One side of a robot's lifting carriage needs a cover that also carries a few things. Datum: the carriage's front face and its mid-height.

- The carriage is a plate 24 mm thick and 380 mm high. Its edge has three M6 threads, 12 mm behind the front and 124 mm apart.
- Behind it sit the rail blocks. Their grease nipples are 41 mm behind the front, 83 mm above and below the middle, and a grease gun 16 mm across must reach them.
- The fixed column begins 75 mm behind the front. The carriage travels 1.8 m past it.
- A 6 mm bracket is bolted to the outside with two M8 screws, 41 mm behind the front and 40 mm above and below the middle. The leads on it pull with up to 100 N, 145 mm further out.
- A grease tube with M10x1 thread goes in 41 mm behind the front, at mid-height.
- One a machine, 150 a year.

The column leaves 75 mm, so I make the cheek 70 mm deep and keep 5 mm of running gap. It is as high as the carriage, 380 mm.

Its thickness comes from the threads. The bracket pulls with 100 x 0.145 = 14.5 N m, little for two M8 screws 80 mm apart, but they need something to hold in. With 10 mm of S235 a 16 mm screw through the bracket fills the whole thread and ends flush inside, clear of the blocks. The same thickness lets the three M6 heads sink into counterbores and takes the grease tube's M10x1 thread.

The two ways to the nipples are 18 mm holes, so the gun gets through without taking the cover off.

The outline is a plain rectangle cut by laser. Drilling, counterboring and tapping follow on the mill in one clamping, as all of it is done from the outer face.

CAD program (build123d, mm):

```python
"""Far cheek."""

import math
from build123d import *

CLEAR = {3: 3.4, 4: 4.5, 5: 5.5, 6: 6.6, 8: 9, 10: 11, 12: 13.5, 20: 22}
SINK = {6: (11, 6.5), 8: (15, 9), 10: (18, 11), 12: (20, 13)}  # counterbore and its depth
GREASE_PORT = 10


def grid(xs, ys):
    return [(x, y) for x in xs for y in ys]


def both(*sizes):
    return [side * size for size in sizes for side in (-1, 1)]


def row(count, pitch, middle=0):
    return [middle + (k - (count - 1) / 2) * pitch for k in range(count)]


BLOCK_HEIGHT = 55
BLOCK_LENGTH = 138.2
BLOCK_STEEL = 105.8
BLOCK_PORT, BLOCK_PORT_Z = (BLOCK_LENGTH + BLOCK_STEEL) / 4, 38  # M6 grease ports in the sides of its end caps
CARRIAGE_HEIGHT = 380
CARRIAGE_THICK = 24
BLOCK_Z = 144
CHEEK_DEPTH, CHEEK_THICK, CHEEK_SCREWS = 70, 10, row(3, 124)
CHEEK_HOLE_AT, CHEEK_HOLE_Z = CARRIAGE_THICK + BLOCK_HEIGHT - BLOCK_PORT_Z, 40
NIPPLE_Z, NIPPLE_WAY = BLOCK_Z - BLOCK_PORT, 18  # a grease gun reaches each block through the cheek
UP = (Align.CENTER, Align.CENTER, Align.MIN)


def at_level(points, z):
    return [(x, y, z) for x, y in points]


def bores(points, d, z0, z1):
    with Locations(*at_level(points, z0)):
        Cylinder(d / 2, z1 - z0, align=UP, mode=Mode.SUBTRACT)


def counterbores(points, screw, mouth, far):
    """Sunk holes for socket screws, from the face at mouth to the face at far."""
    bores(points, CLEAR[screw], *sorted((mouth, far)))
    bores(points, SINK[screw][0], *sorted((mouth, mouth + math.copysign(SINK[screw][1], far - mouth))))


CHEEK_SINKS, CHEEK_HOLES, CHEEK_WAYS = grid([CARRIAGE_THICK / 2], CHEEK_SCREWS), grid([CHEEK_HOLE_AT], both(CHEEK_HOLE_Z)), grid([CHEEK_HOLE_AT], both(NIPPLE_Z))
RACK_PORT = (CHEEK_HOLE_AT, 0)


def make_carriage_cheek():
    with BuildPart() as cheek:
        Box(CHEEK_DEPTH, CARRIAGE_HEIGHT, CHEEK_THICK, align=(Align.MIN, Align.CENTER, Align.MIN))
        counterbores(CHEEK_SINKS, 6, CHEEK_THICK, 0)
        bores(CHEEK_WAYS, NIPPLE_WAY, 0, CHEEK_THICK)
    return cheek.part


with BuildPart() as cheek:
    add(make_carriage_cheek())
    bores(CHEEK_HOLES, 8, 0, CHEEK_THICK)
    bores([RACK_PORT], GREASE_PORT, 0, CHEEK_THICK)

result = cheek.part
```
